- Carries a rocking drive sleeve where it leaves the water chamber of a pool cleaner.
- Sleeve: acetal, 13 mm diameter. The bushing is slid on from the chamber end.
- Seat: 16.6 mm bore in a 2.3 mm ABS wall, split along the sleeve's axis; the two halves close round the bushing.
- Inside the wall, 1.8 mm is free up to the face of the swinging oscillator, but only within 9.9 mm of the sleeve's axis: beyond that, a loose seal in the oscillator slides out to the wall. Outside, 20 mm is free along the sleeve.
- It must not wander outward through the wall.
- Motion: 15 degrees each way, 600 cycles a minute. Radial load about 10 N.
- Water with sand, no grease. A small leak inward does no harm.
- Price matters more than precision; 40,000 a year.

A 2.3 mm wall is too short a bearing for a sleeve that rocks all day, so the bushing spreads the load over 8 mm. That is 10 N on 13 x 8 mm, or 0.1 MPa. At such a pressure a cheap plastic will do, and HDPE runs better against the acetal sleeve than acetal on itself.

The bore is 13.24 mm at its tight end and opens by draft to about 13.4 mm, which gives sand room to pass. Both ends are eased. The outside is 16.5 mm with light draft, and drops into the half seat.

A flange of 19.1 x 1.4 mm lies inside the chamber. It stops the bushing from moving outward and leaves 0.4 mm in the 1.8 mm space. Its edge, 9.55 mm from the axis, clears the seal by about 0.3 mm, so it can't grow. The mould parts at this flange, and one pin forms the bore.

The model, in build123d:

```python
"""Sleeve bushing."""

from math import radians, tan
from build123d import *

DRAFT = 0.5
SLEEVE_D = 13
BUSH_D = 16.5
BUSH_L = 8
FLANGE_T = 1.4


def slope(height, angle=DRAFT):
    return height * tan(radians(angle))


def half_section(*points):
    """A sketch of (radius, height) points, to be revolved about Z."""
    return Face(Wire.make_polygon([(r, 0, z) for r, z in points]))


inner, outer, length = SLEEVE_D / 2 + 0.12, BUSH_D / 2, BUSH_L
with BuildPart() as bushing:
    revolve(half_section((inner + 0.4, 0), (outer + 1.3, 0), (outer + 1.3, FLANGE_T), (outer, FLANGE_T), (outer - slope(length), length),
                         (inner + 0.4, length), (inner, length - 0.4), (inner + slope(length), 0.4)), Axis.Z)

result = bushing.part
```
